A carrier slides in the aluminium barrel of an electric cylinder. Two rings keep metal off metal.

Requirements:
- Barrel bore 63 H11, anodised and greased
- Carrier 62 mm across, with a groove 8 wide and 59.7 at its root for each ring
- Must go over the carrier's end into the groove by hand
- Speed 500 mm/s, stroke 300 mm
- Side load: only the moving parts' weight, about 1.5 kg
- May warm by 50 K and must not jam
- No mark or step on the running face that could score the bore
- 4,000 a year

Acetal runs well on greased anodised aluminium, and a ring this thin is a quick moulding.

It is 62.75 mm outside, so it has at least 0.25 mm of play in the bore and stands 0.375 mm clear of the carrier. At 7.8 mm wide it has 0.2 mm in its groove. The section is only 1.5 mm thick and split, so it springs over the 62 mm carrier. The split is 3 mm wide. Warmed by 50 K, the 192 mm round the ring grow by about 1 mm, which the split absorbs.

The outside is drafted half a degree from its middle to both edges, and the mould parts round that crown. The parting line therefore lies where the ring touches the bore, so flash and mismatch there must stay under 0.05 mm. Acetal is far softer than the anodised bore, so a line that fine wears smooth and doesn't score it. The outer edges have 0.4 mm lead-ins. Opposite the split a flat is sunk 0.5 mm, and the gate sits there, so its stub can't touch the barrel.

The part in CadQuery (millimetres):

```python
"""Guide ring."""

import math
import cadquery as cq

RING_D, RING_BORE, RING_W, RING_GAP, RING_LEAD_IN = 62.75, 59.7, 7.8, 3, 0.4
RING_GATE_FLAT = 0.5  # opposite the split: it sinks the gate below the running face


def slope(length, angle):
    return length * math.tan(math.radians(angle))


def chamfered(rows):
    """The (diameter, z) corners of a turned outline, with its chamfers cut."""
    points = []
    for k, (d, z, *chamfer_size) in enumerate(rows):
        if not any(chamfer_size):
            points.append((d, z))
            continue
        for other in (rows[k - 1], rows[(k + 1) % len(rows)]):
            part = chamfer_size[0] / math.hypot((other[0] - d) / 2, other[1] - z)
            points.append((d + (other[0] - d) * part, z + (other[1] - z) * part))
    return points


def half_section(rows):
    """A turned outline as a wire to revolve about z."""
    return cq.Workplane("XZ").polyline([(d / 2, z) for d, z in chamfered(rows)]).close()


lean, flat = slope(RING_W, 0.5), RING_GATE_FLAT - RING_D / 2

# split, so that it springs into its groove; drafted from the middle
ring = half_section([
    (RING_BORE + lean, 0),
    (RING_D - lean, 0, RING_LEAD_IN),
    (RING_D, RING_W / 2),
    (RING_D - lean, RING_W, RING_LEAD_IN),
    (RING_BORE + lean, RING_W),
    (RING_BORE, RING_W / 2),
]).revolve(360, (0, 0, 0), (0, 1, 0))

split = (
    cq.Workplane("YZ")
    .polyline([
        (RING_GAP / 2 + lean, 0),
        (RING_GAP / 2, RING_W / 2),
        (RING_GAP / 2 + lean, RING_W),
        (-RING_GAP / 2 - lean, RING_W),
        (-RING_GAP / 2, RING_W / 2),
        (-RING_GAP / 2 - lean, 0),
    ])
    .close()
    .extrude(RING_D)
)

gate_flat = (
    cq.Workplane("XZ")
    .polyline([
        (-RING_D, 0),
        (flat + lean / 2, 0),
        (flat, RING_W / 2),
        (flat + lean / 2, RING_W),
        (-RING_D, RING_W),
    ])
    .close()
    .extrude(RING_D / 2, both=True)
)

result = ring.cut(split).cut(gate_flat)
```
